Ten leads leave a circuit board's cover through one notch, and damp air must stay out. Design the piece that fills the notch round them.

Heights are from the steel wall on which board and cover stand. The notch is in a cover wall 2 mm thick. It is 39 mm wide at its top and 40.4 at its foot, 41 mm high and open toward the steel wall. The cover's wall leans in by 1 degree, which makes 0.8 mm at the roof. The cover's roof is 44 mm up on the inside. Between the cover's wall and the board's edge there are 7 mm.

The leads are round: one of 7 mm, two of 6, six of 4 and one of 3. Their plugs are already fitted and far larger than the leads, and they are seated on the board before the cover goes on. The cover is pushed on last, straight toward the steel wall. A fitter must be able to change one lead later. There is no load but the leads' own stiffness. We need 300 a year.

The plugs cannot pass a closed hole, so each lead has to enter from the side. The piece is a block of soft EPDM with ten holes, each of its lead's own size, and slits that run from them to the top edge. The holes stand in five columns of two, so five slits serve all ten leads: the lower one is pressed in first. The columns are 8 mm apart, which leaves at least 1.5 mm of rubber between the thickest leads.

It stands inside the cover's wall, glued to the steel wall by its foot, and laps the notch: 44 mm wide against 39 at the top and 40.4 at the foot, so by at least 1.8 mm a side. The cover's wall leans in, and so bears on it as the cover is pushed on. At 44.4 mm high it is 0.4 mm taller than the space under the roof, so the roof presses on its top edge. But nothing presses the slits shut sideways. At 0.4 mm wide they would leave 40 mm of open gap within the notch, 16 mm² in all, and let damp air in. So they are plain knife cuts, with no width, whose faces meet; a smear of silicone grease on them seals what is left.

Sheet 5 mm thick leaves 2 mm to the board. The block is flat, so all but its slits is laser-cut from the sheet, and it needs no mould. The slits are then cut with a blade, since a laser would burn a gap. The program draws them 0.02 mm wide, only to show where they run.

CAD program (build123d, mm):

```python
"""Side comb, drawn lying flat: x runs along the cover's wall from the cover's middle, y is the height over the steel wall, and z = 0 is the face against the cover's wall."""

from build123d import *

Z = Vector(0, 0, 1)
FOOT = (Align.CENTER, Align.CENTER, Align.MIN)
BOARD_BOX = (158, 108, 46)
BOX_WALL = 2
COMB_T, COMB_LAP, COMB_SQUEEZE = 5, 3, 0.4  # the rubber combs round the leads
SLIT = 0.02  # a knife cut, which takes no rubber away; it has this width only to show in the drawing
COMBS = {  # each lead's place along the cover's wall, its height over the steel wall, and its diameter
    "side": {"stop": (13, 35, 4), "key": (13, 26, 4), "computer": (21, 26, 4), "right brush": (21, 35, 6), "fan": (29, 26, 4), "left brush": (29, 35, 6),
             "supply": (37, 35, 7), "lamps": (37, 25, 4), "deck": (45, 26, 4), "suction": (45, 35, 3)},
    "lower": {"bumper": (-66, 30, 3), "rear loom": (-58, 30, 4), "pump": (-48, 30, 4), "valve": (-40, 30, 4), "squeegee": (-30, 30, 4), "coil": (-20, 30, 3)},
}


def at(point, up=Z, across=None):
    """A place whose z axis points along up."""
    return Location(Plane(point, x_dir=across, z_dir=up))


def outline(points, radius=0):
    """A face through corners (u, v) or (u, v, radius)."""
    face = Face(Wire.make_polygon([p[:2] for p in points]))
    for p in points:
        if r := p[2] if len(p) > 2 else radius:
            face = face.fillet_2d(r, [face.vertices().sort_by_distance((*p[:2], 0))[0]])
    return face if face.normal_at().Z > 0 else -face


def brick(xs, ys, zs):
    return Solid.make_box(*(abs(b - a) for a, b in (xs, ys, zs)), Plane((min(xs), min(ys), min(zs))))


def holes(d, points, along, depth):
    """Holes from these points, along a direction."""
    with Locations(*[at(p, along) for p in points]):
        Cylinder(d / 2, depth, align=FOOT, mode=Mode.SUBTRACT)


def comb_outline(which, grow, top, flare=0):
    places = [along for along, _, _ in COMBS[which].values()]
    low, high = min(places) - 3 - grow, max(places) + 3 + grow
    return outline([(low - flare, 0), (high + flare, 0), (high, top), (low, top)])


which = "side"

top = BOARD_BOX[2] - BOX_WALL + COMB_SQUEEZE
with BuildPart() as p:
    extrude(comb_outline(which, COMB_LAP, top), -COMB_T)
    for along, height, d in COMBS[which].values():
        holes(d, [(along, height, 0)], -Z, COMB_T)
        add(brick((along - SLIT / 2, along + SLIT / 2), (height, top), (-COMB_T, 0)), mode=Mode.SUBTRACT)

result = p.part
```
